Under each corner of a simulator's deck, a block takes the forks of two legs. Datum: deck centre at its top, x to the corner, z up. Above lies a steel pad at z = -120 with M12 threads at (975, 0), (1052, 0), (940, ±108) and 10 mm dowels, 12 mm proud, at (940, 0) and (1013, 0); their distance scatters ±0.09 mm. The joints' centres are at (995, ±120, -275). At mid-stroke the legs point up along (0.202, ∓0.543, 0.815), and each fork's flange seats 86 mm from its centre, square to that line, with a 62 mm spigot 3 mm long and M10 screws at ±18 along its level pin and ±42 across. A cover on the face x = 1,075 has M6 screws at y = ±20, ±50, ±80, ±110 and z = -238, -218, -198, -178. Keep within y = ±125. Each leg pushes or pulls 10 kN, and swings about that line. Indoors, 36 a year.

Two slanted seats on one solid block hold both forks in true relation, which a welded bracket would lose to distortion. The block is 6061-T6, 150 × 250 × 130 mm before the slants are milled on an angle plate. Each seat has a 4 mm deep recess for the spigot and M10 threads 21 mm deep.

Four M12 screws come up from below. Their heads sit in 20 mm sinks with 36 mm of metal above, so the slants do not change the screw length. At 40 N m they clamp with 4 × 40 / (0.2 × 0.012) = 67 kN, well over the 16 kN that two pulling legs exert downward.

Opposed legs push sideways with 2 × 10 × 0.543 = 10.9 kN, a little more than friction holds at 0.15, so the dowels share it. One dowel has a reamed hole and the other a slot toward it, with 1 mm of room each way. The slot is free only along x, where the legs push 4 kN at mid-stroke and friction is enough; when they swing further, the dowel in the round hole helps.

CAD program (build123d, mm):

```python
"""Deck block."""

import math
from build123d import *

FOOT_R = 1170
FOOT_GAP = 230
HEAD_R, HEAD_GAP, HEAD_DROP = 995, 240, 275  # upper crosses: circle, gap in a pair, depth under the deck's top
PARKED, STROKE = 1240, 600  # cross to cross: the deck gets 750 of heave, over 900 of surge and sway, 40 degrees of roll and pitch, 55 of yaw
YOKE_H = 86
SPIGOT_D = 62
RECESS_H = 4
YOKE_BOLTS = [(x, y) for x in (-18, 18) for y in (-42, 42)]
DOWEL_FLOAT, DOWEL_PLAY = 1, 0.04  # the second of two ISO 2338 m6 dowels stands in a slot: its room each way along it, and its play across
BLOCK_GRIP, WEDGE_SINK_D, DOWEL_SINK = 36, 20, 13  # under and round the heads of the M12 screws; the dowels' 12 and 1 to spare, to which the next line adds 3
BLOCK_DOWEL_D, BLOCK_DOWEL_SINK = 10, DOWEL_SINK + 3
DECK_R, DECK_CUT, SKIN_T = 1075, 250, 5
BEAM = 100
PAD_T = 15
DECK_BLOCK = (925, DECK_R, DECK_CUT / 2, 250)  # from, to, half width, depth under the deck's top
DECK_BLOCK_BOLTS, DECK_BLOCK_DOWELS = [(975, 0), (1052, 0), (940, -108), (940, 108)], [(940, 0), (1013, 0)]
PAD_DROP = SKIN_T + BEAM + PAD_T
CORNER_BOLTS = [(s * (20 + 30 * i), -238 + 20 * i) for s in (-1, 1) for i in range(4)]
X = Vector(1, 0, 0)
Z = Vector(0, 0, 1)
PITCH = {3: 0.5, 4: 0.7, 5: 0.8, 6: 1, 8: 1.25, 10: 1.5, 12: 1.75}
CLEAR = {3: 3.4, 4: 4.5, 5: 5.5, 6: 6.6, 8: 9, 10: 11, 12: 13.5}


def polar(r, angle, side=0, z=0):
    """The point r out along the angle, and side to the left of that line."""
    return Vector(r, side, z).rotate(Axis.Z, angle)


def drilled(at, along, d, depth, **more):
    return dict(at=Vector(at), along=Vector(along), d=d, depth=depth, **more)


def tapped(at, along, size, length, through=False, pitch=None):
    """A tapped hole; a blind one is drilled three pitches deeper than its thread."""
    pitch = pitch or PITCH[size]
    return drilled(at, along, round((size - pitch) * 20 + 0.01) / 20, length + (0 if through else 3 * pitch), tap=size, tap_depth=length, pitch=pitch, through=through)


def cut_holes(holes):
    """Takes the holes out of the piece that is being built."""
    tools = []
    for h in holes:
        mouth = Plane(h["at"], z_dir=h["along"])
        tools.append(Solid.make_cylinder(h["d"] / 2, h["depth"], mouth))
        if "tap" in h:
            tools[-1] += Solid.make_cylinder(h["tap"] / 2, h["tap_depth"], mouth)
        if "countersink" in h:
            tools[-1] += Solid.make_cone(h["countersink"] / 2, h["d"] / 2, (h["countersink"] - h["d"]) / 2, mouth)
    add(tools, mode=Mode.SUBTRACT)


def dowel_slot(dowels, d):
    """The second dowel's slot, which points at the first one's hole: the hole locates the piece, and the slot only keeps it from turning."""
    (x0, y0), (x1, y1) = dowels
    with BuildSketch() as sketch:
        with Locations((x1, y1)):
            SlotCenterToCenter(2 * DOWEL_FLOAT, d + DOWEL_PLAY, rotation=math.degrees(math.atan2(y1 - y0, x1 - x0)))
    return sketch.sketch


def mid_stroke_leg():
    """Where a leg points at mid-stroke: seen from its floor node, and from its deck corner."""
    plan = polar(HEAD_R, 60, -HEAD_GAP / 2) - polar(FOOT_R, 0, FOOT_GAP / 2)
    rise = Z * math.sqrt((PARKED + STROKE / 2) ** 2 - plan.length ** 2)
    return (plan + rise).normalized(), (polar(HEAD_R, 0, HEAD_GAP / 2) - polar(FOOT_R, 60, -FOOT_GAP / 2) + rise).normalized()


def deck_joint(side):
    """A deck yoke in its corner's frame: origin at the cross, x its level pin, z down the leg."""
    along = mid_stroke_leg()[1]
    along = Vector(along.X, side * along.Y, along.Z)
    return Plane((HEAD_R, side * HEAD_GAP / 2, -HEAD_DROP), x_dir=along.cross(Z), z_dir=-along)


def yoke_seat_holes(face):
    return [tapped(face.from_local_coords(p), -face.z_dir, 10, 21) for p in YOKE_BOLTS]


def wedge_holes(bolts, dowels, base, top):
    way = Z if top < base else -Z
    return ([drilled((*p, top), way, WEDGE_SINK_D, abs(top - base) - BLOCK_GRIP) for p in bolts] + [drilled((*p, base), -way, CLEAR[12], BLOCK_GRIP) for p in bolts]
            + [drilled((*dowels[0], base), -way, BLOCK_DOWEL_D, BLOCK_DOWEL_SINK, ream=BLOCK_DOWEL_D)])


def deck_block_holes():
    return wedge_holes(DECK_BLOCK_BOLTS, DECK_BLOCK_DOWELS, -PAD_DROP, -DECK_BLOCK[3])


def corner_plate_threads():
    return [tapped((DECK_R, y, z), -X, 6, 11) for y, z in CORNER_BOLTS]


block = DECK_BLOCK
base = -PAD_DROP
top = -DECK_BLOCK[3]
joint = deck_joint
dowels = DECK_BLOCK_DOWELS
holes = deck_block_holes() + corner_plate_threads()

x0, x1, half, _ = block
with BuildPart() as wedge:
    with Locations(((x0 + x1) / 2, 0, (base + top) / 2)):
        Box(x1 - x0, 2 * half, abs(top - base))
    for side in (1, -1):
        face = joint(side).offset(-YOKE_H)
        split(bisect_by=face, keep=Keep.BOTTOM)
        cut_holes([drilled(face.origin, -face.z_dir, SPIGOT_D, RECESS_H, countersink=SPIGOT_D + 1), *yoke_seat_holes(face)])
    cut_holes(holes)
    extrude(Plane.XY.offset(base) * dowel_slot(dowels, BLOCK_DOWEL_D), BLOCK_DOWEL_SINK, dir=Z if top > base else -Z, mode=Mode.SUBTRACT)

result = wedge.part
```
